Under each rear motor of a camera drone a red lamp must glow all round, so that the pilot can tell tail from nose; 120,000 rings are needed a year. The ring enters a 22 mm bore whose roof lies 5.0 mm above the cup's lower rim, the datum; the rim is 24.6 mm across. Three screw heads, 4.0 mm wide and 1.6 mm high, hang from the roof on a 12 mm circle, one of them towards the arm, and two 0.7 mm wires come down 8.9 mm from the axis on that same side. Below, a 20 mm foot with a spigot 19 mm across and 1 mm high closes the lamp at −1.7 mm and carries an 18 mm round board. If the aircraft rocks onto this foot, up to 6.5 N passes upwards.

Light has to pass through the part and a landing knock has to pass up it, so it is moulded in diffusing PC, which is tough. It is an upturned cup with walls of about 1.2 mm, which surrounds the board and spreads its light.

The flat top reaches the roof at 5.0 mm and is taped there. The flange, 23.8 mm across, stays 0.1 mm below the cup's rim, so a knock goes into the roof and not into the thin rim. The flange is also the visible band, 1.6 mm high.

Three 4.4 mm holes leave the screw heads free, and a 3 mm slot beside one of them lets the wires down. A 5.2 mm hole is left in the middle. The lower bore, about 19.2 mm, takes the foot's spigot with 0.1 mm of play all round. The side wall tapers slightly towards the top, so the ring leaves the mould and finds its bore easily. The mould parts round the flange.

CAD program (FreeCAD, mm):

```python
"""Light ring. z from the cup's rim. Its top is taped to the motor's seat, and the motor screws' heads lie free in it."""

import math
import FreeCAD as App
import Part
from FreeCAD import Vector

WALL = 1.4
THIN = 1.2
REAR_SEAT = 4.4
REAR_CUP = -2
CUP_D = 24.8
CUP_BORE = 22
MOTOR_BOLTS = 6


def polar(r, angle):
    return r * math.cos(math.radians(angle)), r * math.sin(math.radians(angle))


MOTOR_HOLES = [polar(MOTOR_BOLTS, a) for a in (180, 60, -60)]

top = REAR_SEAT - WALL - REAR_CUP
profile = [(2.6, top), (CUP_BORE / 2 - 0.25, top), (CUP_BORE / 2 - 0.15, -0.1), (CUP_D / 2 - 0.5, -0.1), (CUP_D / 2 - 0.5, -1.3), (CUP_D / 2 - 0.9, -1.7),
           (9.6, -1.7), (9.5, top - THIN), (2.6, top - THIN)]
wire = Part.makePolygon([Vector(x, 0, z) for x, z in profile + profile[:1]])
ring = Part.Face(wire).revolve(Vector(0, 0, 0), Vector(0, 0, 1), 360)
for x, y in MOTOR_HOLES:
    ring = ring.cut(Part.makeCylinder(4.4 / 2, top, Vector(x, y, 0)))
ring = ring.cut(Part.makeBox(9.3 - MOTOR_BOLTS, 3, 2, Vector(-9.3, -1.5, top - 2)))

result = ring.removeSplitter()
Part.show(result)
```
